The video aerial of a small racing quadcopter points backwards from an upright wall near the tail. Design that wall. Measure in mm from the middle of its foot line, at floor level.

- Floor slots, 3.48 × 1.48 and 3.5 deep, are centred at x ±8.5. They alone hold the wall when the lid is off.
- The lid is 1.5 thick, with slots of 3.55 × 1.55 above those. It rests on posts 30 high, and tabs must not stand out of it.
- The aerial's socket has a 1/4-36 thread and passes between two posts just behind, at x ±7.8. The posts are slimmest from 9 to 21 above the floor.
- Leads up to 6 thick run along the floor, through the wall.
- The aerial weighs 15 g; at 86 m/s² that is 1.3 N.
- The wall must not conduct.

Phenolic laminate insulates, and in 1.5 mm sheet it fits the slots and carries 1.3 N with ease. A plain routed rectangle, 20.5 mm wide, puts the tabs flush with its sides.

Height is divided from the floor up. An arch 6.6 mm wide and 9 mm high passes the leads. Above it, a 6.5 mm hole for the socket is centred at 17 mm, level with the slim part of the posts. That leaves 4.7 mm of sheet between arch and hole.

The wall is 30.1 mm high between its shoulders, 0.1 mm more than the posts, so the closed lid grips it. The lower tabs are a push fit, and the upper ones stop 0.1 mm below the lid's top face. All four have chamfered ends, with a drilled relief at each inner corner so that the shoulders seat.

The part in CadQuery (millimetres):

```python
"""Antenna plate. Lies flat: x runs across the body, y up."""

import cadquery as cq

PLATE_T = 1.5  # sold to 0.1 either way: each lot is gauged, and the tab slots follow this size
SMA_D = 6.5  # takes an SMA bulkhead socket, 1/4-36
POST_L = 30  # within 0.05 either way
TAB_W = 3.5
TAB_BELOW, TAB_ABOVE = 3, PLATE_T - 0.1  # the upper ones stop short of the lid's top face
TAB_LEAD = 0.4  # chamfer on all four sides of a tab's end
SHOULDER_NIP = 0.1  # the uprights are taller than the posts, so the screws draw base and top plate tight onto their shoulders
RELIEF_D, RELIEF_IN = 1.2, 0.5
UPRIGHT_H = POST_L + SHOULDER_NIP
ANTENNA_W = 20.5
ANTENNA_HOLE_Z = 17
ARCH_W, ARCH_H = 6.6, 9
ANTENNA_TAB_X = (ANTENNA_W - TAB_W) / 2  # flush with the plate's sides


def tabs(places):
    """An upright plate's tabs, below and above each place."""
    return (
        cq.Workplane("XY")
        .pushPoints([(x, (UPRIGHT_H + TAB_ABOVE - TAB_BELOW) / 2) for x in places])
        .rect(TAB_W, TAB_BELOW + UPRIGHT_H + TAB_ABOVE)
        .extrude(PLATE_T)
    )


plate = (
    cq.Workplane("XY")
    .box(ANTENNA_W, UPRIGHT_H, PLATE_T, centered=(True, False, False))
    .union(tabs((-ANTENNA_TAB_X, ANTENNA_TAB_X)))
    .moveTo(0, 0)
    .slot2D(2 * ARCH_H, ARCH_W, 90)
    .cutBlind(PLATE_T)
)
plate = plate.faces("<Y or >Y").edges().chamfer(TAB_LEAD)
plate = (
    plate.moveTo(0, ANTENNA_HOLE_Z)
    .circle(SMA_D / 2)
    .cutBlind(PLATE_T)
    .center(0, UPRIGHT_H / 2)
    .rarray(ANTENNA_W - 2 * (TAB_W + RELIEF_IN), UPRIGHT_H, 2, 2)
    .circle(RELIEF_D / 2)
    .cutBlind(PLATE_T)
)

result = plate
```
